A window cleaning robot carries its cleaning fluid in a two-piece tank. The floor piece is settled; this is the upper piece. Heights are from the glass, x and y from the robot's centre, in mm.

- Floor piece: polypropylene, x 26 to 88, y -109 to -53, corners R7, top at z 26.1. Its raised rim pilots in an opening of 58.8 x 52.8 and is to be joined for good.
- Volume: at least 80 ml between the two, before hoses are fitted.
- Filler: a spout above (61.2, -61.2) carries a foam ring at z 57.5 to 59.5, 8.4 inside and 13.8 outside. It should be squeezed by a quarter or more.
- Air valve at (78, -60): snaps into a Ø3 hole in a wall of 1.6.
- Lid ribs pass above at z 55.6, and the head of a lid screw at (44.3, -76.6) reaches down to 54.7.
- The robot hangs on a vertical pane, any way up.
- Water with household cleaner.
- Number: 200,000 a year.

Polypropylene stands the cleaner and welds to the floor piece, so the tank is moulded in it and joined by ultrasound. That keeps it tight whichever way the robot hangs.

Outside it follows the floor piece, 62 x 56, and the rim's opening leaves walls of 1.6. The roof is 1.6 as well, which the air valve asks for. Its top lies at 54.5 as drawn, about 1 mm under the lid's ribs and 0.2 under the screw's head; welding lowers it by 0.4, which leaves 0.6 under the head. Inside it is 26.4 high; with corners and draft taken off, the mean section is 3,050 mm², which makes 80.5 ml.

The piece is drawn 0.4 above the floor, because the joint sinks by that much in welding.

A neck of 12.7 mm is moulded to 58.45. The weld's sinking takes 0.4 of that, so in the finished tank it stands at 58.05 and presses 0.55 into the foam, just over a quarter of its 2 mm. Moulded to 58.05, it would squeeze the foam by only 0.15 and miss the quarter. The neck's bore is 9.2, and the mould's core rises through it, so no slide is needed.

The model, in build123d:

```python
"""Tank."""

from math import cos, radians, sin, tan
from build123d import *

THIN = 1.6  # wall of the small mouldings
DRAFT = 0.6
WELD = 0.4  # how far an ultrasonic joint sinks; the joints are drawn as moulded, before they sink
TANK_X, TANK_Y, TANK_Z, TANK_TOP = (26, 88), (-109, -53), 24.5, 54.5
TANK_VENT = (78, -60)
PLUG_ANGLE = -45
NECK_R = 86.5
NECK_D = 12.8
NECK_BORE = 9
NECK_TOP = 58.45  # as moulded; the weld lowers it to 58.05
ADD = Mode.ADD
CUT = Mode.SUBTRACT


def lean(height, draft=DRAFT):
    return abs(height) * tan(radians(draft))


def polar(r, angle):
    return r * cos(radians(angle)), r * sin(radians(angle))


def field(x0, x1, y0, y1, r=0):
    with BuildSketch() as outline:
        with Locations(((x0 + x1) / 2, (y0 + y1) / 2)):
            RectangleRounded(abs(x1 - x0), abs(y1 - y0), r) if r else Rectangle(abs(x1 - x0), abs(y1 - y0))
    return outline.sketch


def drafted(outline, z0, z1, mode=ADD, draft=DRAFT, on=Plane.XY):
    """Extrudes an outline from z0, where it has its size, to z1, narrowing by the draft."""
    solids = []
    for face in outline.faces():
        solid = extrude(face if face.normal_at().Z > 0 else -face, abs(z1 - z0), taper=draft, mode=Mode.PRIVATE).solid()
        solids.append(on.offset(z0) * (solid if z1 > z0 else solid.mirror(Plane.XY)))
    add(solids, mode=mode)


def posts(points, z0, z1, d, mode=ADD, draft=DRAFT, on=Plane.XY):
    """Round posts or cored holes, d across at their end z1 and wider at z0 by the draft."""
    h = abs(z1 - z0)
    seats = [Plane(on.from_local_coords((x, y, z0)), z_dir=on.z_dir if z1 > z0 else -on.z_dir) for x, y in points]
    add([Solid.make_cone(d / 2 + lean(h, draft), d / 2, h, s) if draft else Solid.make_cylinder(d / 2, h, s) for s in seats], mode=mode)


def holes(points, z0, z1, d, on=Plane.XY):
    posts(points, z0, z1, d, CUT, 0, on)


def top_edges(builder):
    return builder.faces().sort_by(Axis.Z)[-1].outer_wire().edges()


NECK = [polar(NECK_R, PLUG_ANGLE)]
TANK_FLOOR = TANK_Z + THIN
TANK_SEAM = TANK_FLOOR + WELD


def tank_outline(inset=0):
    return field(TANK_X[0] + inset, TANK_X[1] - inset, TANK_Y[0] + inset, TANK_Y[1] - inset, 7 - inset)


with BuildPart() as tank:
    drafted(tank_outline(), TANK_SEAM, TANK_TOP)
    fillet(top_edges(tank), 1.5)
    posts(NECK, TANK_TOP - 1, NECK_TOP, NECK_D - 0.1)
    drafted(tank_outline(THIN), TANK_SEAM, TANK_TOP - THIN, CUT)
    posts(NECK, TANK_TOP - THIN, NECK_TOP, NECK_BORE + 0.2, CUT)
    holes([TANK_VENT], TANK_TOP - THIN, TANK_TOP, 3)  # for the valve that lets air in

result = tank.part
```
